When a robot's elbow overruns its range at full speed with 210 kg on the flange, something must absorb about 2.9 kJ within 41 mm; it may be spent in doing so and renewed. The part stands on a flat seat with one central M6 thread, and a steel cap 27.8 mm across, with a spigot 22.9 mm across and 3 mm long and a 6.6 mm hole through its middle, closes its outer end at 75 mm above the seat, cap included 3 mm thick. The round side of a 50 mm steel post strikes the cap, on a path within 6° of the part's axis. The cap's face leans 2° to the post's axis, so the post's end touches first, about 10 mm from the cap's middle. Jogging gently against the stop, at up to 33 kN, must leave no mark. Two stand in each robot, 120 a year.

Rubber takes a few joules per cubic centimetre, far too little for this space. A thin steel tube that folds up ring by ring holds a nearly even force, so it uses the whole stroke.

I turn a cup from S355, which folds without cracking: 27.8 mm outside, 23 mm bore, 72 mm high. The 2.4 mm wall should fold at about 81 kN. Then 2.9 kJ take some 36 mm of the 41, an estimate that a drop test must confirm. Jogging puts 33 kN on 191 mm² of wall, or 172 MPa if it is spread evenly. On the seat as cast, which leans 2°, it isn't: 10 mm off centre it adds 330 Nm of bending, or 294 MPa, and the 466 MPa together pass the steel's 355, so jogging would mark the cup. I therefore ask the arm's designer to cast the seat with 4 mm to spare and mill it parallel to the post's axis, with its thread square to it and 10 mm short of the post's end. The load then lies about 2 mm from the middle, and the wall sees some 230 MPa if the cap spreads the post's line of contact evenly. A cap of S355 with a 3 mm spigot can't: that asks 133 Nm of it across the line, and its 6 mm, spigot included, yield fully at 59. So I ask the cap's designer for quenched and tempered 42CrMo4 and a spigot 8 mm long, for which the straight bore has room. It carries the 133 Nm at some 380 MPa, about half its yield, and bears the 330 Nm that folding at 81 kN asks. The longer spigot leaves 59 mm of wall to fold, so the drop test must be made with this cap; a press test at 33 kN must confirm that the wall stays unmarked. Both are still to be made, and until then jogging marks the cup: it must not be fitted without the milled seat and this cap.

The floor is 5 mm thick with a 6.6 mm hole for one screw, driven from inside through the open end. A spent cup comes off with that screw. The cap's spigot centres itself in the bore. Zinc plating keeps rust from thinning the wall.

The model, in build123d:

```python
"""Elbow stop sleeve."""

from collections import namedtuple
from functools import cache
from build123d import *

CLEARANCE = {3: 3.4, 4: 4.5, 5: 5.5, 6: 6.6, 8: 9, 10: 11, 12: 13.5, 16: 17.5, 20: 22, 24: 25}
LEAD_IN = 0.6
ON_FLOOR = (Align.CENTER, Align.CENTER, Align.MIN)
HERE = Location()


def on(frames, places):
    """Each of the places in each of the frames."""
    return [frame * place for frame in (frames if isinstance(frames, list) else [frames]) for place in (places if isinstance(places, list) else [places])]


def lifted(places, height):
    return on(places, Pos(Z=height))


def rod(places, diameter, z0, z1, mode=Mode.ADD):
    with Locations(*lifted(places, min(z0, z1))):
        Cylinder(diameter / 2, abs(z1 - z0), align=ON_FLOOR, mode=mode)


def outline(points, plane=Plane.XY):
    """A sketch through corners (x, y) or (x, y, radius)."""
    area = sum(a[0] * b[1] - a[1] * b[0] for a, b in zip(points, [*points[1:], points[0]]))
    with BuildSketch(plane) as sketch:
        Polygon(*(p[:2] for p in points[:: 1 if area > 0 else -1]), align=None)
        for x, y, radius in (p for p in points if len(p) == 3):
            fillet(sketch.vertices().sort_by_distance((x, y, 0))[0], radius)
    return sketch.sketch


def turned(steps, bores=(), place=HERE, lead_in=LEAD_IN, mode=Mode.ADD):
    """A round body about z from steps (diameter, from, to), less bores given the same way; its outer corners are chamfered."""
    chain = lambda rows: [(d / 2, z) for d, *ends in rows for z in ends]
    corners = chain(steps) + (chain(bores)[::-1] or [(0, steps[-1][2]), (0, steps[0][1])])
    if bores and bores[0][1] > steps[0][1]:
        corners += [(0, bores[0][1]), (0, steps[0][1])]
    if bores and bores[-1][2] < steps[-1][2]:
        corners[2 * len(steps):2 * len(steps)] = [(0, steps[-1][2]), (0, bores[-1][2])]
    corners = [Vector(p) for p, q in zip(corners, [*corners[1:], corners[0]]) if p != q]
    points = []
    for a, b, c in zip([corners[-1], *corners], corners, [*corners[1:], corners[0]]):
        size = min(lead_in, (a - b).length / 3, (c - b).length / 3)
        broken = b.X > 0 and size > 0.15 and (b - a).normalized().cross((c - b).normalized()).Z > 0.9
        points += [b + (end - b).normalized() * size for end in (a, c)] if broken else [b]
    revolve(outline([(p.X, p.Y) for p in points], Plane(place * Plane.XZ.location)), Axis(place), mode=mode)


def drilled(places, diameter, depth):
    """Plain holes of that depth."""
    rod(places, diameter, -depth, 0, Mode.SUBTRACT)


def cleared(places, thread, depth):
    drilled(places, CLEARANCE[thread], depth)


Crush = namedtuple("Crush", "d bore high floor thread cap")  # high: with its cap
CRUSH_CAP_D, CRUSH_BORE, CRUSH_CAP = 27.8, 23, 3  # the cap asked for, of 42CrMo4 with a spigot 8 long, is to spread the blow of a round face; a key reaches the screw through it
A3_BUFFER = Crush(CRUSH_CAP_D, CRUSH_BORE, 75, 5, 6, CRUSH_CAP)


@cache
def crush_cup_blank(c):
    with BuildPart() as blank:
        turned([(c.d, 0, c.high - c.cap)], [(c.bore, c.floor, c.high - c.cap)], lead_in=0.3)
    return blank.part


@cache
def make_crush_cup(c):
    with BuildPart() as cup:
        add(crush_cup_blank(c))
        cleared(Pos(Z=c.floor), c.thread, c.floor)
    return cup.part


result = make_crush_cup(A3_BUFFER)
```
